- Seals a tap-off box to the outlet of the busbar trunking that it plugs onto, to IP54.
- Datum: centre of the outlet, in mm.
- Box side: a flat steel floor with a window of 122.6 x 55, through which the contacts pass. The seal must leave all of it free.
- Trunking side: the flat top of a moulded collar, 128.5 x 60.9 outside and 122.7 x 55.1 inside.
- Gap between floor and collar: 2.5 with the box pressed home, 3.3 when it hangs underneath from its hooks.
- The box may sit 0.75 off centre in either direction.
- It is plugged on by hand and moved every year or two; indoor air, 35 °C.
- Quantity: 10,000 a year.

The gap changes by 0.8 mm between a box that stands and one that hangs, and the seal has to follow it without making the box hard to push home. Soft foam does this. At 5 mm thick it is squeezed by 50% in the 2.5 mm gap and still by 34% at 3.3 mm.

The ring is 6 mm wide, although the collar offers only 2.9 mm. Its inner edge follows the window's sides, so nothing hangs in the way of the contacts. The rest lies outside the collar. With the box 0.75 mm off centre, more than 2 mm of the collar is still covered on every side. A strip wider than it is tall also doesn't roll over when the box is shifted.

It is die-cut in one piece, 134.6 x 67 mm, so there is no joint to leak, and glued to the box.

CAD program (OpenSCAD, mm):

```openscad
// Plug gasket.

$fn = 96;

WELL = [122.6, 55];
PLUG_GASKET_W = 6;
PLUG_GASKET_T = 5;

eps = 0.01;

function grown(size, by) = [size[0] + 2 * by, size[1] + 2 * by];

module rounded_rectangle(size, r) {
    offset(r = r)
        square(grown(size, -r), center = true);
}

difference() {
    linear_extrude(PLUG_GASKET_T)
        rounded_rectangle(grown(WELL, PLUG_GASKET_W), r = 3);
    translate([0, 0, -eps])
        linear_extrude(PLUG_GASKET_T + 2 * eps)
            rounded_rectangle(WELL, r = 1);
}
```
